A small winch on a survey boat lowers a probe on 100 m of 3 mm braided line. This part stores the line.

Distances aft from the front bearing block's rear face:
- Shaft: 15 mm, stainless, with a 5 mm cross hole at 138 mm for a pin 40 mm long.
- The gearbox hub begins at 161 mm.
- The shaft's axis is 80 mm above a bed plate, which has a window from 5 to 132 mm. Sideways the window reaches 47 mm from the axis on one side and 87 mm on the other.
- A moving eye lays the line, with 100 mm of stroke centred at 68 mm.
- Torque 6 N m in use, 15 N m if the line snags. Speed 75 rpm.
- The line's end must be anchored.
- Wet with sea water all day; no grease.
- 12 a year.

Acetal needs no coating, doesn't corrode against the stainless shaft and turns cleanly from bar, which suits a dozen a year.

The line sets the size. Between the flanges there are 104 mm, just over the eye's stroke. On a 100 mm core, 100 m of 3 mm line takes 900 cm³ and builds up to 145 mm. The 175 mm flanges stand 15 mm above that, and dip into the bed's window.

The drum is 120 mm long over its flanges. A hub 40 mm across and 20 mm long carries the cross pin at mid-length. In a snag the pin presses on the hub with 15 N m / 27.5 mm = 545 N a side, over 5 × 12.5 mm, which is 9 MPa and easy for acetal. A 4 mm hole through the aft flange, just outside the core, takes the line's end, which is knotted behind it.

The model, in OpenSCAD:

```openscad
// Drum. z runs aft from its front face, which stands 8 mm aft of the bearing block's rear face.
//
// DRUM_Y and GEARBOX_Y are places along the boat, where that rear face is at 842.

$fn = 192;
eps = 0.01;

DRUM_D = 175;
DRUM_CORE = 100;
DRUM_LENGTH = 120;
DRUM_FLANGE = 8;
DRUM_HUB = [40, 20];
WINCH_SHAFT_D = 15;
WINCH_PIN = [5, 40];
ANCHOR_D = 4;
ANCHOR_R = DRUM_CORE / 2 + 4;  // the line's end is knotted through the aft flange

r = DRUM_D / 2;
core = DRUM_CORE / 2;
hub = DRUM_HUB[0] / 2;
end = DRUM_LENGTH + DRUM_HUB[1];

difference() {
    rotate_extrude()
        polygon([
            [0, 0], [r, 0], [r, DRUM_FLANGE], [core, DRUM_FLANGE],
            [core, DRUM_LENGTH - DRUM_FLANGE], [r, DRUM_LENGTH - DRUM_FLANGE],
            [r, DRUM_LENGTH], [hub, DRUM_LENGTH], [hub, end], [0, end]
        ]);

    translate([0, 0, -eps])
        cylinder(d = WINCH_SHAFT_D, h = end + 2 * eps);

    translate([0, 0, DRUM_LENGTH + DRUM_HUB[1] / 2])
        rotate([0, 90, 0])
            cylinder(d = WINCH_PIN[0], h = 2 * hub + 2 * eps, center = true);

    translate([0, ANCHOR_R, DRUM_LENGTH - DRUM_FLANGE - eps])
        cylinder(d = ANCHOR_D, h = DRUM_FLANGE + 2 * eps);
}
```
